Please design the end plate at the undriven end of a robot's mop unit. Users pull the roller out downward by hand, often, without tools, and push it back.

Datum: roller axis, y rearward, z up, x outward from the mop hood's end face. The plate closes the hood and its trough: y -23.5 to 32, z -10.6 to 23. Pilot holes of 1.7 mm are at y ±19, z 19. The roller's bearing block is 14 mm in diameter outward from x 0. The unit swings from -9 to 2 degrees in a saddle for a 5 mm pin at y -53, z 0, which lies inboard, x -1 to -5. A chassis wall at x 4.2 should limit side play there. Posts stop the swing from below: y -32.5, top z -8.5; y -67, top z -5.5. A jam puts 13 N on this end. Wet. 30,000 a year.

The roller has to snap in and out many times, so the plate itself is the spring, and that points to acetal: tough, springy and untroubled by water. It is injection moulded, 2.4 mm thick.

The bearing block sits in a 14.1 mm round seat whose mouth, below, is only 12.6 mm wide. Slits on both sides, running up to 10.8 mm above the axis, free two fingers, 2.7 mm thick beside the seat and about 2 mm at their flared tips. Each yields 0.7 mm to let the block pass. The mouth flares downward, so the roller finds its own way in.

A forward arm, 10 mm high, meets the posts at -9 and 2 degrees. The pivot pin points inboard, where the saddle is: 4.9 mm thick, 5.2 mm long, cored from outside. With 13 N in the middle of the saddle it bends at 3.5 MPa. On the outer face a 1.3 mm collar round the core stops 0.5 mm short of the chassis wall.

CAD program (build123d, mm):

```python
"""Mop idler end. y and z are the brief's; x runs from the robot's middle, so the hood's end face lies at x = -95, and outward is -x."""

import math
from build123d import *

WALL = 2.4
THIN = 2
DRAFT = 0.6
LEAD_IN = 0.3
LAND = 3
SMALL = dict(d=2.2, head=4.2, head_h=1.8, boss=4.8, pilot=1.7, clear=2.5)  # ST2.2 thread former
FLOAT_ARM_R = 5
FLOAT_TAIL = 14
FLOAT_PIN = 5
BEARING_BLOCK_D = 14
MOP_ENDS = (-95, 79)
MOP_PIVOT = 53
MOP_ROOF = 21
MOP_SIDES = (-23.5, 32)
MOP_LUGS = [(-19, 19), (19, 19)]
FINGER_T, FINGER_ROOT, FINGER_CATCH = 2.7, 10, 0.75


def lean(height, angle=DRAFT):
    return abs(height) * math.tan(math.radians(angle))


def polar(r, angle, centre=(0, 0)):
    return centre[0] + r * math.cos(math.radians(angle)), centre[1] + r * math.sin(math.radians(angle))


def discs(d, spots=((0, 0),), bore=0):
    with BuildSketch() as sketch:
        with Locations(*spots):
            Circle(d / 2)
            if bore:
                Circle(bore / 2, mode=Mode.SUBTRACT)
    return sketch.sketch


def oblongs(w, h, spots=((0, 0),), r=0):
    with BuildSketch() as sketch:
        with Locations(*spots):
            RectangleRounded(w, h, r) if r else Rectangle(w, h)
    return sketch.sketch


def oblong(x0, x1, y0, y1, r=0):
    return oblongs(abs(x1 - x0), abs(y1 - y0), [((x0 + x1) / 2, (y0 + y1) / 2)], r)


def outline(points, r=0):
    """A polygon; a point's third number is the radius of that corner."""
    with BuildSketch() as sketch:
        with BuildLine():
            Polyline(*[point[:2] for point in points], close=True)
        make_face()
        for point in points:
            if radius := point[2] if len(point) > 2 else r:
                fillet(sketch.vertices().sort_by_distance((*point[:2], 0))[0], radius)
    return sketch.sketch


def belt(*circles):
    """The outline of a belt round circles (x, y, r) that follow one another."""
    with BuildSketch() as sketch:
        for (x0, y0, r0), (x1, y1, r1) in zip(circles, circles[1:]):
            way = math.degrees(math.atan2(y1 - y0, x1 - x0))
            spread = math.degrees(math.acos((r0 - r1) / math.hypot(x1 - x0, y1 - y0)))
            with BuildLine():
                back = ThreePointArc(*[polar(r0, way + a, (x0, y0)) for a in (spread, 180, -spread)])
                front = ThreePointArc(*[polar(r1, way + a, (x1, y1)) for a in (-spread, 0, spread)])
                Line(back @ 1, front @ 0)
                Line(front @ 1, back @ 0)
            make_face()
    return sketch.sketch


def paired(shape):
    with BuildSketch() as sketch:
        add(shape)
        mirror(about=Plane.YZ)
    return sketch.sketch


SIDE_VIEW = Plane.YZ  # sketch in (y, z), heights along x


def boss(shape, z0, z1, taper=DRAFT, on=Plane.XY, mode=Mode.ADD):
    """Extrudes a sketch from z0, where it has its size, to z1; draft narrows it on the way."""
    way = on.z_dir * math.copysign(1, z1 - z0)
    start = on.offset(z0)
    solids = extrude(start * shape, abs(z1 - z0), way, mode=Mode.PRIVATE).solids()
    if taper:
        sides = lambda solid: [face for face in solid.faces() if abs(face.normal_at().dot(way)) < 0.5]
        solids = [solid.draft(sides(solid), Plane(start.origin, z_dir=way), taper) for solid in solids]
    if mode != Mode.PRIVATE:
        add(solids, mode=mode)
    return solids


def pocket(shape, z0, z1, taper=DRAFT, on=Plane.XY):
    boss(shape, z0, z1, taper, on, Mode.SUBTRACT)


def turned(profile, spots=((0, 0),), on=Plane.XY, mode=Mode.ADD, arc=(0, 360)):
    """Revolves a profile of (radius, height) about each spot."""
    body = revolve(Rot(Z=arc[0]) * (Plane.XZ * outline(profile)), Axis.Z, arc[1] - arc[0], mode=Mode.PRIVATE)
    solids = [on.location * Pos(*spot) * body.solid() for spot in spots]
    if mode != Mode.PRIVATE:
        add(solids, mode=mode)
    return solids


def bores(d, spots, z0, z1, on=Plane.XY, lead=LEAD_IN, drafted=False):
    """Holes from z0, where they have a lead-in, to z1; drafted ones narrow beyond a straight land."""
    way, r = math.copysign(1, z1 - z0), d / 2
    mouth = [(r + lead, z0), (r, z0 + way * lead)] if lead else [(r, z0)]
    foot = [(r, z0 + way * LAND), (r - lean(abs(z1 - z0) - LAND), z1)] if drafted else [(r, z1)]
    turned([(0, z0), *mouth, *foot, (0, z1)], spots, on, Mode.SUBTRACT)


def screw_holes(spots, back, face, on):
    """Holes for small screws, spot-faced so that two diameters of thread stand out at the back."""
    bores(SMALL["clear"], spots, back, face, on, lead=0)
    pocket(discs(SMALL["head"] + 0.4, spots), face, back + math.copysign(THIN, face - back), DRAFT, on)


TRUNNION_L = 5.2


def float_arm(pivot):
    """The trailing arm of a floating unit, with a tail that limits its lift."""
    return belt((pivot[0] - FLOAT_TAIL, pivot[1], FLOAT_ARM_R), (-15, pivot[1], FLOAT_ARM_R))


def trunnion(spot, back, face):
    """A pivot pin on a plate's face, cored from its back."""
    length = math.copysign(TRUNNION_L, face - back)
    boss(discs(FLOAT_PIN - 0.1, [spot]), face, face + length, DRAFT, SIDE_VIEW)
    pocket(discs(2, [spot]), back, back + length, DRAFT, SIDE_VIEW)


MOP_TOP, MOP_TRUNNION = MOP_ROOF + THIN, (-MOP_PIVOT, 0)


def mop_end(x0, x1):
    boss(oblong(*MOP_SIDES, -11, MOP_TOP, 1.5) + float_arm(MOP_TRUNNION), x0, x1, 0, SIDE_VIEW)
    trunnion(MOP_TRUNNION, x0, x1)


x, r = MOP_ENDS[0], BEARING_BLOCK_D / 2 + 0.05
mouth = paired(outline([(0, 0), (r - FINGER_CATCH, 0), (r - FINGER_CATCH, -4.5), (r + 1, -12), (0, -12)]))
slits = paired(belt((r + FINGER_T + 0.8, -12, 0.8), (r + FINGER_T + 0.8, FINGER_ROOT, 0.8)))
with BuildPart() as end:
    mop_end(x - WALL, x)
    screw_holes(MOP_LUGS, x, x - WALL, SIDE_VIEW)
    boss(discs(FLOAT_PIN, [MOP_TRUNNION], 2.4), x - WALL, x - WALL - 1.3, 3, SIDE_VIEW)  # thrust collar
    pocket(discs(2 * r) + mouth + slits, x, x - WALL, 0, SIDE_VIEW)  # two spring fingers hold the bearing block; the roller pulls out downward

result = end.part
```
